A mine robot's battery pack slides in through a hatch in the end wall. This part stays on the pack's outer end, closes the hatch and carries a fold-out bail.

Positions count from the hatch's middle, on the wall's outer face:
- Hatch 78 × 48 mm. The pack is 76 × 46 mm with its upper right corner, seen from outside, cut off by 10 mm; its end stands 15 mm inside. The hatch has the same cut, 1 mm clear of the pack's.
- A 1.5 mm foam gasket lies against the wall, squeezed to 1 mm.
- Bail of 5 mm wire, legs at ±24.5 mm, cranked 45 degrees toward the wall and ending 3.5 mm past the pivot. It turns on 2.5 mm pins, 10.5 mm below the middle and 1.5 mm inside. Shut, its back lies 3 mm outside the wall; it swings out 80 degrees.
- An M5 cap screw, 16.5 mm above the middle, locks the pack. A 4 mm key must reach it, and it must not fall out. Its head, 5 mm high, stands on a washer of 10 × 1 mm on the pack's end. Its thread lets go after 9 mm, and its last turn out is to ease the pack off its electrical plug.
- Hand pull 100 N.
- Firedamp, so no static charge and no light alloy.
- 240 a year.

At 240 a year I mill it from plate of flame-retardant, static-dissipative ABS, which needs no mould.

A flange of 88 × 60 × 2 mm covers the hatch by 5 mm at the sides and below, and 7 mm above, which gives the gasket its land. Behind it a 16 mm deep plug repeats the pack's outline, cut corner included, so it floats in the hatch with 1 mm all round and reaches the pack's end, to which it is glued.

The bail's legs swing in two slots 5.5 mm wide and 9.5 mm deep. The slots' lower ends stop the swing at 80 degrees. Pin holes of 2.45 mm run 20 mm in from the plug's flanks and cross the slots, so each pin is held on both sides of its leg.

The lock screw's head sits in a 10.4 mm bore from behind. The 4.5 mm web left in front has only a 5 mm hole, which passes the key but keeps the 8.5 mm head in. The bore is 13.5 mm deep, so that the screw eases the pack out: beyond washer and head it leaves 13.5 − 1 − 5 = 7.5 mm, the head then meets the web, and the last 1.5 mm of the thread's 9 mm pushes the pack out. A bore of 15.5 mm would leave 9.5 mm, and the thread would let go 0.5 mm before the head met the web. A 1.5 mm bevel along the top edge lets a finger behind the bail.

CAD program (CadQuery, mm):

```python
"""End panel. y is up from the hatch's middle and z points out of the wall. The flange stands on z = 0, which lies 1 mm outside the wall's outer face, and the plug hangs below. Heights named _Z count from the underside of the robot's hull."""

import math
import cadquery as cq

PANEL_W, PANEL_H, PANEL_Z, PANEL_T, PANEL_CORNER = 88, 60, 116, 2, 2
HATCH_Z = 115
PLUG_L = 16
LOOP_D = 5
LOOP_X = 24.5
LOOP_BEND = 7.5
LOOP_PIVOT_Z = 104.5
LOOP_PIVOT_DEEP = 4.5
LOOP_CRANK = 45
LOOP_SWING = 80
LOOP_SLOT_W, LOOP_SLOT_DEEP, LOOP_PIN_D, LOOP_PIN_L, FINGER_BEVEL = 5.5, 9.5, 2.5, 20, 1.5
LOOP_RISE = LOOP_PIVOT_DEEP + LOOP_D / 2  # from the pivot out to the bail's plane
LOOP_LEAN = math.radians(LOOP_CRANK + LOOP_SWING - 90)  # of the legs, where the slots' lower ends stop them
LOOP_SLOT = (-(LOOP_PIVOT_DEEP * math.sin(LOOP_LEAN) + LOOP_D / 2) / math.cos(LOOP_LEAN), LOOP_RISE + LOOP_BEND / 2)
PACK_W = 76
PACK_H = 46
PACK_CORNER = 4
PACK_KEY = 10
LOCK_Z = 131.5
LOCK_KEY_HOLE = 5
LOCK_ROOM_D = 10.4
LOCK_ROOM_L = 13.5  # the screw's head meets the web 1.5 before its thread lets go, and so eases the pack out


def pack_outline():
    """A pack seen from outside, y up."""
    x, y, key = PACK_W / 2, PACK_H / 2, PACK_KEY
    return (
        cq.Sketch()
        .polygon([(-x, -y), (x, -y), (x, y - key), (x - key, y), (-x, y), (-x, -y)])
        .vertices()
        .fillet(PACK_CORNER)
    )


pivot, top = LOOP_PIVOT_Z - HATCH_Z, PANEL_Z - HATCH_Z + PANEL_H / 2

panel = (
    cq.Workplane("XY")
    .center(0, PANEL_Z - HATCH_Z)
    .rect(PANEL_W, PANEL_H)
    .extrude(PANEL_T)
    .edges("|Z")
    .fillet(PANEL_CORNER)
)
plug = cq.Workplane("XY").placeSketch(pack_outline()).extrude(-PLUG_L)
panel = panel.union(plug)

# lets a finger behind the bail
bevel = (
    cq.Workplane("YZ")
    .polyline([(top - FINGER_BEVEL, PANEL_T), (top, PANEL_T - FINGER_BEVEL), (top, PANEL_T)])
    .close()
    .extrude(PANEL_W / 2, both=True)
)
panel = panel.cut(bevel)

# the bail's legs swing in these
panel = (
    panel.copyWorkplane(cq.Workplane("XY", origin=(0, 0, PANEL_T)))
    .pushPoints([(x, pivot + sum(LOOP_SLOT) / 2) for x in (-LOOP_X, LOOP_X)])
    .slot2D(LOOP_SLOT[1] - LOOP_SLOT[0], LOOP_SLOT_W, 90)
    .cutBlind(-LOOP_SLOT_DEEP)
)
for side, plane in ((-1, "ZY"), (1, "YZ")):
    panel = panel.copyWorkplane(
        cq.Workplane(plane, origin=(side * PACK_W / 2, pivot, PANEL_T - LOOP_PIVOT_DEEP))
    ).hole(LOOP_PIN_D - 0.05, LOOP_PIN_L)

# the lock screw's head is shut in here
panel = panel.copyWorkplane(
    cq.Workplane("YX", origin=(0, LOCK_Z - HATCH_Z, -PLUG_L))
).cboreHole(LOCK_KEY_HOLE, LOCK_ROOM_D, LOCK_ROOM_L)

result = panel
```
